Please design the shaft that turns the rotor seal of a six-port injection valve through 60°. Heights are from the rear face of the valve's flange, positive forward.

- Rotor seal: 20 mm across, lies on the shaft at 33. Three 2.5 x 8 pins, standing out 3 mm, drive it at radius 7.5, at 0, 100 and 230°.
- Lip seal: bore 22 mm, from 29 to 32.
- Thrust bearing: bore 12 mm, front face at 25. It pushes the shaft forward with 2.85 kN.
- Bush: bore 12.02 mm, from 3 to 11. The flange's hole is 13 mm.
- Drive coupling: a slot 5.06 mm wide, its middle 1 mm off the axis toward 90°, from -0.5 to -10.5.

The drive gives up to 5 N m. The valve must slip off it forward and go back in one position only. Solvent can reach the front. 150 a year.

The shaft carries thrust, torque and a running seal, and solvent may touch it. Stainless 303 resists that and turns well.

A head 21.94 mm across and 8 mm thick runs from 25 to 33. Its rear face takes the thrust, its rim runs in the lip seal and its front carries the rotor seal. Three 2.48 mm holes, 6 mm deep, hold the pins by a press fit. At 5 N m each pin carries about 220 N.

The stem is 11.97 mm, 0.05 mm smaller than its bush.

Its end, from -10 to 0.5, is milled to a tang 5 mm thick, with flanks 1.5 mm on one side of the axis and 3.5 mm on the other. Turned by half a revolution it won't enter the slot, so the valve keeps its timing. At 5 N m the tang sees about 70 MPa in shear. Its 0.06 mm of play lets it slide out forward.

The part in CadQuery (millimetres):

```python
"""Valve shaft."""

import math
import cadquery as cq

SIDES = (-1, 1)
LEAD_IN, TIGHT = 0.4, 0.02  # a reamed hole for a pin or a ring that is pressed in is so much under size
POINT = math.tan(math.radians(20)) / 2  # height of a 140 degree drill point for each mm of diameter
RING_TOP = 37
ROTOR_SEAL = (20, 4)
ROTOR_PIN = 2.5
ROTOR_PINS = (7.5, (0, 100, 230))
VALVE_HEAD = (22, 8)
VALVE_SHAFT = 12
TANG_Y = (-1.5, 3.5)
TANG_Z = (-10, 0.5)


def turned(*profile):
    """Revolves a closed profile of (diameter, z) about z."""
    points = [(d / 2, z) for d, z in profile]
    return cq.Workplane("XZ").polyline(points).close().revolve(360, (0, 0, 0), (0, 1, 0))


def dowel_hole(d, depth):
    return turned((0, 0), (d + 2 * LEAD_IN, 0), (d, -LEAD_IN), (d, -depth), (0, -depth - d * POINT))


SEAL_Z = RING_TOP - ROTOR_SEAL[1]


def make_valve_shaft():
    (head, t), d, end = VALVE_HEAD, VALVE_SHAFT - 0.03, TANG_Z[0]
    head -= 0.06
    shaft = turned((0, end), (d - 1, end), (d, end + 0.5), (d, SEAL_Z - t), (head, SEAL_Z - t), (head, SEAL_Z - 0.5), (head - 1, SEAL_Z), (0, SEAL_Z))

    radius, angles = ROTOR_PINS
    pin_hole = dowel_hole(ROTOR_PIN - TIGHT, 6).translate((radius, 0, SEAL_Z))
    for angle in angles:
        shaft = shaft.cut(pin_hole.rotate((0, 0, 0), (0, 0, 1), angle))

    for s, y in zip(SIDES, TANG_Y):
        flat = (
            cq.Workplane("XY", origin=(0, (y + s * d) / 2, end))
            .rect(d, abs(s * d - y))
            .extrude(TANG_Z[1] - end)
        )
        shaft = shaft.cut(flat)
    return shaft


result = make_valve_shaft()
```
